Please design the terminal that takes the current from the end of a row of AAA cells to the wiring below the battery tray. One design has to serve both terminals, plus and minus, so 100,000 a year.

Measure from the top of the tray's floor at the slot's centre. The slot, 2.36 × 0.6, runs through a kerb 1.2 high and the floor, 1.0 thick. Seen from the cell, its axis is 5.3 to the left and 5.15 up, at both terminals. A wall 7.4 high, flush with the slot's rear side, backs the piece, but ends 5.7 from the slot's centre on the cell's side. A rib in the slot leaves 0.28 in front of the wall's face, to press the tab back. At the plus, a pip up to 3.8 across slides in from above under 4.9 N. At the minus, a coil spring of 3.0 inside diameter is soldered on. Below the floor, either a 28 AWG lead or a fuse's 0.5 mm leg is soldered on by hand. The stall current is 0.57 A. The next contact on the same wall begins 2.4 beyond the slot's centre, on the side away from the cell.

The same piece meets a pip at one terminal and carries a spring at the other, so its dimple must do both. It is 0.3 high, with a foot of 2.8 that centres the 3.0 mm coil.

It is stamped from 0.3 mm DC01 strip and nickel plated, which solders well and is cheap at 100,000 a year. The plate stops 1.6 past the slot's centre, 0.8 short of the next contact. A tongue, bent back 35 degrees over the wall, guides the pip down to the dimple.

The tab does two jobs. In the floor, its 0.15 barbs hold the plate. Below, it runs on as a solder tag that stands 2.4 out of the tray. A 1.0 mm hole takes the lead's strands or the fuse's leg, so that the wire stays put while it is soldered.

The model, in build123d:

```python
"""End contact, as the cell sees it: x runs right from the slot's centre, y up from the top of the tray's floor, z out from the wall's face, which lies 0.3 behind the slot's centre."""

import math
from build123d import *

CELL_D = 10.3
CELL_PITCH = 10.6
TRAY_T = 1.0
KERB_H = 1.2
STRIP, PLATE_SIDE, DIMPLE_D, DIMPLE_H = 0.3, 2.9, 2.2, 0.3
RAMP_W, RAMP_AT, RAMP_L, RAMP_ANGLE, BEND_R = 3.6, 2.6, 1.6, 35, 0.4  # RAMP_AT from the cell's axis
TAB_W = 2.4
TAG_L = 3.4
TAG_HOLE = 1.0
TAG_HOLE_AT = 2.25
TAB_BARB = 0.15


def outline(corners):
    """A closed outline through corners (u, v, radius)."""
    with BuildSketch() as sketch:
        with BuildLine():
            Polyline([c[:2] for c in corners], close=True)
        make_face()
        for u, v, *radius in corners:
            if radius and radius[0]:
                fillet(sketch.vertices().sort_by_distance((u, v, 0))[0], radius[0])
    return sketch.sketch


CONTACT_AXIS = CELL_D / 2
RAMP_X, RAMP_FOOT = -CELL_PITCH / 2, CONTACT_AXIS + RAMP_AT
END_DIMPLES = [RAMP_X]


def contact_outline(right, tab):
    """A plate that stands on the kerb, the tongue of its ramp above, and a tab of that length below, whose barbs bite into the tray."""
    left, top, tip = RAMP_X - PLATE_SIDE, RAMP_FOOT - STRIP, RAMP_FOOT + 2 * RAMP_L
    edge = [(TAB_W / 2 - 0.3, -tab), (TAB_W / 2, -tab + 0.5), (TAB_W / 2, -TRAY_T / 2), (TAB_W / 2 + TAB_BARB, 0), (TAB_W / 2, 0), (TAB_W / 2, KERB_H)]
    plate = [(right - 0.8, KERB_H), (right, KERB_H + 0.8)] if right > TAB_W else [(right, KERB_H)]
    plate += [(right, top), (RAMP_X + RAMP_W / 2, top), (RAMP_X + RAMP_W / 2, tip), (RAMP_X - RAMP_W / 2, tip), (RAMP_X - RAMP_W / 2, top), (left, top), (left, KERB_H + 0.8), (left + 0.8, KERB_H)]
    return edge + plate + [(-x, y) for x, y in reversed(edge)]


END_OUTLINE = contact_outline(TAB_W / 2 + 0.4, TAG_L)
corners = END_OUTLINE
dimples = END_DIMPLES
hole = True

lean = math.radians(RAMP_ANGLE)
with BuildPart() as part:
    with BuildSketch(Plane.YZ):
        with BuildLine():
            FilletPolyline([(-TAG_L, STRIP / 2), (RAMP_FOOT, STRIP / 2), (RAMP_FOOT + RAMP_L * math.cos(lean), STRIP / 2 - RAMP_L * math.sin(lean))], radius=BEND_R + STRIP / 2)
        trace(line_width=STRIP)
    extrude(amount=CELL_PITCH, both=True)
    with BuildSketch():
        add(outline(corners))
        if hole:
            with Locations((0, -TAG_HOLE_AT)):
                Circle(TAG_HOLE / 2, mode=Mode.SUBTRACT)
    extrude(amount=RAMP_L, both=True, mode=Mode.INTERSECT)
    for level, mode in ((STRIP, Mode.ADD), (0, Mode.SUBTRACT)):
        with Locations(*[(x, CONTACT_AXIS, level) for x in dimples]):
            Cone(DIMPLE_D / 2 + DIMPLE_H, DIMPLE_D / 2, DIMPLE_H, align=(Align.CENTER, Align.CENTER, Align.MIN), mode=mode)

result = part.part
```
